The hook of a hoist block swings on two trunnions that pass through 30 mm holes in the block's side plates, and this piece keeps a plate from sliding off. Each trunnion ends in an M20 x 1.5 threaded end, 10 mm long, behind a shoulder that stands 0.3 mm proud of the plate's outer face. The first 3.1 mm from the shoulder are undercut for the thread's run-out. It carries no lifting load, only chance side thrust, but it must not turn loose as the hook swings about 100 degrees each way, and hands and slings brush past it. Two per hoist make 4000 a year.

Nothing here needs strength, so the shape follows from safety and locking. I turn a round nut from C45 bar, 38 mm across, which overlaps the plate by 4 mm all round the hole. It has no corners to catch a sling, and its outer edge is rounded to 2 mm. At 9 mm thick it spans the undercut, grips nearly 6 mm of thread, about four turns, and leaves 1 mm of the trunnion over. It is tightened against the trunnion's shoulder, so the 0.3 mm of play stays and the hook swings freely. A radial M4 hole takes a set screw that bears on the thread; the screw is 8 mm long and ends below the rim. Two blind 4 mm holes, a quarter turn to either side, take a pin spanner, since a round nut has no flats.

CAD program (build123d, mm):

```python
"""Trunnion nut."""

from build123d import *

CUT = Mode.SUBTRACT
MAIN = (0, 0)
TRUNNION_THREAD = 20
ROUND_NUT_T = 9
TRUNNION_NUT_D = 38


def radial(angle, r, station):
    """A place on a cylinder, with z pointing outward and y round it."""
    return Rot(0, 0, angle) * Pos(r, 0, station) * Rot(0, 90, 0)


def outline(*corners):
    """A polygon; a third number rounds that corner."""
    with BuildSketch(mode=Mode.PRIVATE) as sketch:
        Polygon(*[corner[:2] for corner in corners], align=None)
        for x, y, radius in [corner for corner in corners if len(corner) == 3]:
            fillet(sketch.vertices().sort_by_distance((x, y, 0))[0], radius)
    return sketch.sketch


def half_section(*corners):
    """Radii and stations of a piece that is round about z."""
    return Plane.XZ * outline(*corners)


def boss(d, start, end, at=(MAIN,), mode=Mode.ADD):
    """Round bosses between two stations, at points or places."""
    with Locations(*at), Locations((0, 0, (start + end) / 2)):
        Cylinder(d / 2, end - start, mode=mode)


def bore(d, start, end, at=(MAIN,)):
    boss(d, start, end, at, CUT)


def round_nut_holes(d):
    """One for the locking screw and two for a pin spanner"""
    return [radial(angle, d / 2, ROUND_NUT_T / 2) for angle in (180, 90, 270)]


thread = TRUNNION_THREAD
d = TRUNNION_NUT_D

lock, *spanner = round_nut_holes(d)
with BuildPart() as part:
    revolve(half_section((0, 0), (d / 2, 0), (d / 2, ROUND_NUT_T, 2), (0, ROUND_NUT_T)), Axis.Z)
    bore(thread, 0, ROUND_NUT_T)
    bore(4, -d / 2, 1, [lock])
    bore(4, -4, 1, spanner)

result = part.part
```
